Two 6205 bearings (25 × 52 × 15 mm) sit in one plain 52 mm bore and carry a robot's drive wheel. A spacer has to keep their outer rings 12 mm apart, clear of the inner rings and the 25 mm shaft that turn inside it. When the robot turns on the spot, the tyre pushes sideways with up to 640 N, and this passes from one outer ring to the other. The space is sealed, and 300 spacers are needed a year.

With a spacer the bore can run straight through, without a shoulder, so both seats are finished in one pass and line up.

I turn the ring from 6061-T6 tube. Its length of 12 mm sets the bearings' distance, so the two faces are the ones that must be flat and parallel. The outside is 51.8 mm, 0.1 mm clear a side, so that it slides in without marking the bearing seats. The 45 mm bore keeps the ring on the outer races and well away from the inner ones.

The section is π/4 × (51.8² − 45²) = 517 mm², so 640 N gives about 1.2 MPa. Strength decides nothing here. A 0.4 mm chamfer on both outer edges helps the ring start in the bore.

CAD program (build123d, mm):

```python
"""Bearing spacer."""

from build123d import *

ARM_X = 240
ARM_T = 50
ARM_OUT = ARM_X + ARM_T
WHEEL_BEARING = (25, 52, 15)
CAP_SPIGOT = 3
REDUCER_PILOT = 5
WHEEL_BEARINGS_X = (ARM_X + REDUCER_PILOT, ARM_OUT - CAP_SPIGOT - WHEEL_BEARING[2])


def outline(corners):
    """A closed outline. A third number rounds that corner, or chamfers it if it is negative."""
    with BuildSketch() as sketch:
        Polygon(*[tuple(c[:2]) for c in corners], align=None)
        for u, v, size in (c for c in corners if len(c) > 2):
            corner = sketch.vertices().sort_by_distance((u, v, 0))[0]
            fillet(corner, size) if size > 0 else chamfer(corner, -size)
    return sketch.sketch


def turn(profile):
    """Revolves corners (radius, z) about z, in the open part."""
    revolve(Plane.XZ * outline(profile), Axis.Z)


outside = WHEEL_BEARING[1] - 0.2
inside = 45
length = WHEEL_BEARINGS_X[1] - WHEEL_BEARINGS_X[0] - WHEEL_BEARING[2]
edge = 0.4

with BuildPart() as sleeve:
    turn([(inside / 2, 0), (outside / 2, 0, -edge), (outside / 2, length, -edge), (inside / 2, length)])

result = sleeve.part
```
